Background: a quadcopter's two front motors sit on separate plates, as do its two rear ones. One brace across each end of the craft keeps its pair of plates at the right distance.

Requirements
- The plates are 2 mm thick and level with each other. Each has a slot 7 × 2.2 mm along the brace's line, with centres 131 mm apart.
- An M2 × 6 screw passes through the middle of each slot from the plate's far side.
- At the front the brace lies under the plates; at the rear it stands on them.
- Push or pull along the brace: up to 25 N.
- Make 100 a year.

A brace that pushes as well as pulls must not buckle. Over 131 mm, a strip 4 mm deep and 2 mm thick buckles at π²EI/L² = 109 N with pinned ends, four times the 25 N load. That settles the middle section.

The ends are 6 mm deep, because the nut's window and the screw's tip reach 4.3 mm into the edge. The step between the two depths is on the joint side, so the far edge runs straight.

It is laser-cut from 7075-T6 sheet and anodised black. Each end has two tabs that fill the slot's length and fix the spacing, with the screw between them. The shape is symmetrical about its middle, so the same brace turned over fits on top of the rear plates.

The part in build123d (millimetres):

```python
"""Cross brace. The front brace, and turned over the rear one."""

from build123d import *

MOTOR_XY = 62  # half the side of the motor square
MOUNT_GAP = 38.5  # front motor seat up to rear motor seat
PLATE = 2
BOTTOM_PLATE = 1.5
BRACE_DEPTH = 6  # an upright plate at a joint
LIMB_DEPTH = 4  # an upright plate between its joints
FOOT = 3.5  # under each front long diagonal; the craft stands on these two and on the rear standoffs' screws
FRONT_UNDER = FOOT + BRACE_DEPTH
FRONT_TOP = FRONT_UNDER + PLATE
REAR_UNDER = FRONT_TOP + MOUNT_GAP
REAR_TOP = REAR_UNDER + PLATE
PROP_LEVEL = FRONT_TOP + MOUNT_GAP / 2
DECK_TOP = PROP_LEVEL  # the battery plate
DECK_UNDER = DECK_TOP - PLATE
STANDOFF_LENGTH = 25  # the flight stack's height and 5.5 at least
BOTTOM_TOP = DECK_UNDER - STANDOFF_LENGTH
APEX_JOINT, WING_JOINT, LONG_JOINT, SHORT_JOINT = 7.5, 36.8, 106, 61.2  # along a diagonal from its apex
SIDE_X = 79
CROSS_JOINT = 65.5
CROSS_LENGTH = 142
EAR_JOINT = 33.2
STRUT_Z = 28.5
SLOT_LENGTH, SLOT_WIDTH = 7, 2.2  # takes a sheet 8% over size
TAB_SPAN, TAB_SUNK, TAB_LEAD_IN = 6.8, 0.2, 0.4  # the tabs end under the flat plate's face, so the screw's head bears on that
NUT_NECK, NUT_WINDOW, NUT_CORNER = 1.8, (4.1, 1.8), 0.1  # takes an ISO 4032 M2 nut, which bears over its whole width
JOINT_SCREW, TIP_ROOM = 6, 0.3  # tightened to 0.25 N m
RELIEF = 0.6  # radius of inside corners and of the slots' corner reliefs
M2_CLEAR = 2.2
CHEEK_JOINT = 58.6


def outline(corners):
    """A closed outline through corners (x, y, radius)."""
    points = [corner[:2] for corner in corners]
    if sum(a[0] * b[1] - a[1] * b[0] for a, b in zip(points, points[1:] + points[:1])) < 0:
        points.reverse()
    with BuildSketch() as sketch:
        Polygon(*points, align=None)
        for x, y, radius in corners:
            if radius:
                fillet(sketch.vertices().sort_by_distance((x, y, 0))[0], radius)
    return sketch.sketch


def both_sides(half):
    """The right half of an outline and its mirror image."""
    return half + [(-x, y, radius) for x, y, radius in reversed(half) if x]


def tab_slot(length=SLOT_LENGTH):
    """The slot in a flat plate, along x, with its corners relieved."""
    with BuildSketch() as slot:
        Rectangle(length - 2 * RELIEF, SLOT_WIDTH)
        with GridLocations(length - 2 * RELIEF, 0, 2, 1):
            SlotCenterToCenter(SLOT_WIDTH - 0.4, 2 * RELIEF, rotation=90)
    return slot.sketch


def tab_pair(sheet):
    """Two tabs that stand on y = 0 and enter a sheet so thick."""
    top = sheet - TAB_SUNK
    return outline([(-TAB_SPAN / 2, -1, 0), (TAB_SPAN / 2, -1, 0), (TAB_SPAN / 2, top, TAB_LEAD_IN), (-TAB_SPAN / 2, top, TAB_LEAD_IN)])


def nut_window(sheet):
    """What the screw and the nut take out of an upright plate."""
    with BuildSketch() as window:
        with Locations((0, sheet)):
            RectangleRounded(M2_CLEAR, 2 * (JOINT_SCREW + TIP_ROOM), 0.4)
        with Locations((0, -NUT_NECK - NUT_WINDOW[1] / 2)):
            RectangleRounded(*NUT_WINDOW, NUT_CORNER)
    return window.sketch


def sheet_at(z):
    """Thickness of the flat plate that a joint at this height enters."""
    return BOTTOM_PLATE if z == BOTTOM_TOP else PLATE


def upright(corners, joints, windows=(), slots=(), holes=()):
    """An on-edge plate. joints: (along, height, turn), where turn 0 has its tabs up; holes: (along, height, diameter)."""
    with BuildPart() as plate:
        with BuildSketch():
            add(outline(corners))
            for s, z, turn in joints:
                with Locations(Location((s, z), turn)):
                    if sheet_at(z) == PLATE:  # the bottom plate takes a leg's single tab
                        add(tab_pair(PLATE))
                    add(nut_window(sheet_at(z)), mode=Mode.SUBTRACT)
            for window in windows:
                add(outline(window), mode=Mode.SUBTRACT)
            for s, z, turn in slots:
                with Locations(Location((s, z), turn)):
                    add(tab_slot(), mode=Mode.SUBTRACT)
            for s, z, d in holes:
                with Locations((s, z)):
                    Circle(d / 2, mode=Mode.SUBTRACT)
        extrude(amount=PLATE / 2, both=True)
    return plate.part


JOINTS = {
    "front long": [(APEX_JOINT, DECK_UNDER, 0), (WING_JOINT, DECK_UNDER, 0), (LONG_JOINT, FRONT_UNDER, 0)],
    "rear long": [(APEX_JOINT, DECK_UNDER, 0), (WING_JOINT, DECK_UNDER, 0), (LONG_JOINT, REAR_TOP, 180)],
    "front short": [(APEX_JOINT, DECK_UNDER, 0), (SHORT_JOINT, FRONT_UNDER, 0)],
    "rear short": [(APEX_JOINT, DECK_TOP, 180), (SHORT_JOINT, REAR_TOP, 180)],
    "side": [(MOTOR_XY, FRONT_UNDER, 0), (-MOTOR_XY, REAR_TOP, 180)],
    "cross": [(CROSS_JOINT, 0, 0), (-CROSS_JOINT, 0, 0)],
    "strut": [(EAR_JOINT, DECK_UNDER, 0), (SIDE_X - PLATE / 2, STRUT_Z, -90)],
    "cheek": [(CHEEK_JOINT, DECK_UNDER, 0), (CHEEK_JOINT, BOTTOM_TOP, 180)],
}

waist = LIMB_DEPTH - BRACE_DEPTH
half = [(CROSS_JOINT - 10, waist, 6), (CROSS_JOINT - 6, 0, 3), (CROSS_LENGTH / 2, 0, 0.3), (CROSS_LENGTH / 2, -BRACE_DEPTH, 2.5)]

result = upright(both_sides(half), JOINTS["cross"])
```
